In our vacuum coater a turning platen is heated from below by radiation alone. Please design the plate that holds the heating element.

The underside is z = 0, the spindle's axis the centre. The element is a 3 mm sheath, 880 mm long, 800 W, at up to 800 °C; it leaves downward at (53, −12). A 3 mm cover beneath it takes your screw pattern. Two thermocouples with M4 threads 8 mm long come up at (0, −32.75) and (0, 37.25). Three M4 × 50 screws, at radius 59 and 30°, 150° and 270°, go down into a base whose underside is at z = −46.

The platen's underside is at z = 14, and its 22 mm hub turns in the middle. A can, 135 mm inside, stands around. The platen, with a blackened underside, should reach 500 °C, where it loses about 220 W. We make 40 a year.

The plate must spread the element's heat and radiate it upward. Blackened, with 0.0127 m² of face, it passes 0.74 × 5.67 × 10⁻⁸ × (938⁴ − 773⁴) × 0.0127 = 220 W at 665 °C. Stainless 310 bears that heat for long. The plate is turned from a sawn disc.

At 130 mm across it grows 65 × 17 × 10⁻⁶ × 645 = 0.7 mm in radius, within the 2.5 mm to the can. The 26 mm bore clears the hub by 2 mm.

The element lies in a milled spiral of four turns, 9 mm apart. The groove is 2.96 mm deep, so the cover nips the 3 mm sheath by 0.04 mm; in vacuum, heat needs that contact. Seven M3 threads hold the cover, four of them between the inner turns. These holes are blind, 7.5 mm deep, so their M3 × 8 screws must be vented ones, drilled through, to let the air out.

The plate is 11 mm thick, which leaves 8 mm above the groove to even out the heat. The long screws seat 4 mm up, as 50 − 46 asks, with their heads sunk 3 mm below the face. The thermocouples' threads run right through and trap no air.

The part in build123d (millimetres):

```python
"""Heater plate."""

from math import cos, radians, sin
from build123d import *

TERMINALS = [(94, -38), (84, -12), (-144, -114)]
HEATER_D = 130
HEATER_T = 11
HEATER_SCREW_R = 59
HEATER_SCREW_SEAT = 4
ELEMENT_D = 3
ELEMENT_GROOVE = 3.1
ELEMENT_NIP = 0.04
ELEMENT_START = 17
ELEMENT_PITCH = 9
ELEMENT_TURNS = 4
CLEAR = {2: 2.4, 3: 3.4, 4: 4.5, 5: 5.5, 6: 6.6, 8: 9}
Z = Vector(0, 0, 1)
BOTH, MIDDLE, CUT = (-1, 1), [(0, 0)], Mode.SUBTRACT


def polar(r, angle):
    return r * cos(radians(angle)), r * sin(radians(angle))


def circle_of(r, count, start=0):
    return [polar(r, start + 360 * k / count) for k in range(count)]


def rod(d, z0, z1, points=MIDDLE, on=Plane.XY, mode=Mode.ADD):
    with BuildSketch(on.offset(z0)) as sketch:
        with Locations(*points):
            Circle(d / 2)
    extrude(sketch.sketch, z1 - z0, dir=on.z_dir, mode=mode)


def bore(d, z0, z1, points=MIDDLE, on=Plane.XY):
    rod(d, z0, z1, points, on, CUT)


HEATER_SCREWS = circle_of(HEATER_SCREW_R, 3, 30)
SPIRAL_X = [(-1)**k * (ELEMENT_START + k * ELEMENT_PITCH / 2) for k in range(2 * ELEMENT_TURNS + 1)]
LEAD_WAY = (SPIRAL_X[-1], TERMINALS[1][1])
COUPLE_AT = [(0, s * SPIRAL_X[4] + ELEMENT_PITCH / 4) for s in BOTH]
ELEMENT_SCREWS = circle_of(HEATER_SCREW_R, 3, 90) + [
    (x + s * ELEMENT_PITCH / 4, y) for s in BOTH for x, y in (polar(SPIRAL_X[2] + s * ELEMENT_PITCH / 4, s * az) for az in (45, 135))]


def spiral(end_y, z=0):
    """Outward and clockwise, and then straight on toward the front."""
    with BuildLine(Plane.XY.offset(z), mode=Mode.PRIVATE) as path:
        for a, b in zip(SPIRAL_X, SPIRAL_X[1:]):
            ThreePointArc((a, 0), ((a + b) / 2, (b - a) / 2), (b, 0))
        Line((SPIRAL_X[-1], 0), (SPIRAL_X[-1], end_y))
    return path.line


with BuildPart() as part:
    rod(HEATER_D, 0, HEATER_T)
    bore(26, 0, HEATER_T)
    with BuildSketch():
        with BuildLine():
            add(spiral(LEAD_WAY[1]))
            offset(amount=ELEMENT_GROOVE / 2)
        make_face()
    extrude(amount=ELEMENT_D - ELEMENT_NIP, dir=Z, mode=CUT)
    bore(3, 0, 7.5, ELEMENT_SCREWS)
    bore(4, 0, HEATER_T, COUPLE_AT)
    bore(CLEAR[4], 0, HEATER_T, HEATER_SCREWS)
    bore(8, HEATER_SCREW_SEAT, HEATER_T, HEATER_SCREWS)

result = part.part
```
